- 2,400 a year. The plate joins a robot track's side beam to its levelling screws.
- Datum: the axis of the M16 jack screw, at the height of the beam's underside; x outward, y along the beam.
- The jack screw is turned in this plate and bears on a floor plate whose top is at z = -24. At least 3 mm must stay free between the two plates.
- Two M16 studs rise from the floor plate at y = ±52; their nuts, tightened to 50 N m, pull this plate down with about 16 kN each, which the jack screw bears besides the beam's load.
- Beam: steel tube, outer wall at x = -39, underside flat inward from x = -49.
- Two upright gussets, 12 thick, centred on y = ±94.5, run from the beam's wall out to x = 35 and stand at z = 0.
- The floor anchors' nuts begin at x = 63.
- Load: up to 12.5 kN downward from the beam. Dry hall.

The plate has to be a nut for the jack screw, a washer for two studs and a base for the gussets. One flat piece of 20 mm S235 does all three. The thickness gives the M16 thread 1.25 diameters of length and leaves 4 mm above the floor plate.

It is 122 wide: 48 mm lie under the beam for the weld, and 74 reach outward to end flush with the gussets. Its length of 205 ends 2 mm outside each gusset. The screws thus stand between two upright ribs, which carry the load into the beam.

The stud holes are 18, so the studs still pass when the bed is levelled slightly out of true.

The outline is laser-cut. The three holes are drilled, and the middle one tapped, after welding, so that heat can't pull the jack's thread out of line with the studs.

The model, in CadQuery:

```python
"""Foot plate. Here z = 0 is its underside, which lies at z = -20 from the brief's datum; x and y are the brief's."""

import cadquery as cq

FOOT_L, FOOT_T, FOOT_X, FOOT_IN, FOOT_OUT = 205, 20, 487, 400, 522
STUD_PITCH = 104
CLEAR = {4: 4.5, 5: 5.5, 6: 6.6, 8: 9, 10: 11, 12: 13.5, 16: 18}

plate = (
    cq.Workplane("XY")
    .center((FOOT_IN + FOOT_OUT) / 2 - FOOT_X, 0)
    .box(FOOT_OUT - FOOT_IN, FOOT_L, FOOT_T, centered=(True, True, False))
    .edges("|Z")
    .fillet(2)
    .faces(">Z")
    .workplane(origin=(0, 0, FOOT_T))
    .hole(16)
    .faces(">Z")
    .workplane(origin=(0, 0, FOOT_T))
    .pushPoints([(0, -STUD_PITCH / 2), (0, STUD_PITCH / 2)])
    .hole(CLEAR[16])
)

result = plate
```
